Two upright guide rollers run astride a rail and steer a wheel housing. This part holds their studs and lets a fitter set each roller's distance from the rail.

Datum: the rail's middle, at the back plate to which this part is welded.

- Back plate: 200 mm wide. Gussets 6.4 mm thick stand on this part at both outer ends.
- Studs: M10, on a line 20.7 mm in front of the back plate. Each must be adjustable at least from 45 to 70 mm from the middle.
- Each stud has a 22 mm collar below, flats 10.4 mm apart that must be kept from turning, and a 22 mm washer with a 16 mm nut above.
- Stud clamping force: up to 24 kN.
- Side force on a roller: 1.4 kN, acting 26 mm below this part. The setting must not slip.
- Eight per cart, 320 a year, in dusty halls.

Two straight slots across the rail give the adjustment. Each is 11 mm wide, so the stud's 10.4 mm flats slide in it but can't turn. The stud's centre can move from about 42 to 79 mm from the middle, where the ends of its flats meet the slot's rounded ends.

The part is laser cut from 9.5 mm S235, 200 × 46 mm. Over the slot the washer bears on about 149 mm², so 24 kN presses with 161 MPa, below the 235 MPa yield. The roller's force bends the shelf with 1.4 kN × 31 mm = 43 N m. The 35 mm of width left beside the slot sees about 81 MPa, without counting the back plate's help.

Both faces stay free of paint round the slots. Paint would creep under the clamp and let the setting slip.

The part in build123d (millimetres):

```python
"""Roller shelf."""

from build123d import *

T_BRACKET = 6.35
T_PLATE = 9.53
CLEAR = {3: 3.4, 4: 4.5, 5: 5.5, 6: 6.6, 8: 9, 10: 11, 12: 13.5, 16: 17.5}
HOUSE_W = 200
HOUSE_L = 250
SHELF_W = 46
BRACKET_Y = HOUSE_L / 2 + T_BRACKET
ROLLER_Y = 152
SLOT_FROM = 38
SLOT_TO = 83
STUD_M = 10
FOOT = (Align.CENTER, Align.MIN)

with BuildPart() as part:
    with BuildSketch():
        Rectangle(HOUSE_W, SHELF_W, align=FOOT)
        with Locations((0, ROLLER_Y - BRACKET_Y)), GridLocations(SLOT_FROM + SLOT_TO, 0, 2, 1):
            SlotCenterToCenter(SLOT_TO - SLOT_FROM, CLEAR[STUD_M], mode=Mode.SUBTRACT)
    extrude(amount=T_PLATE)

result = part.part
```
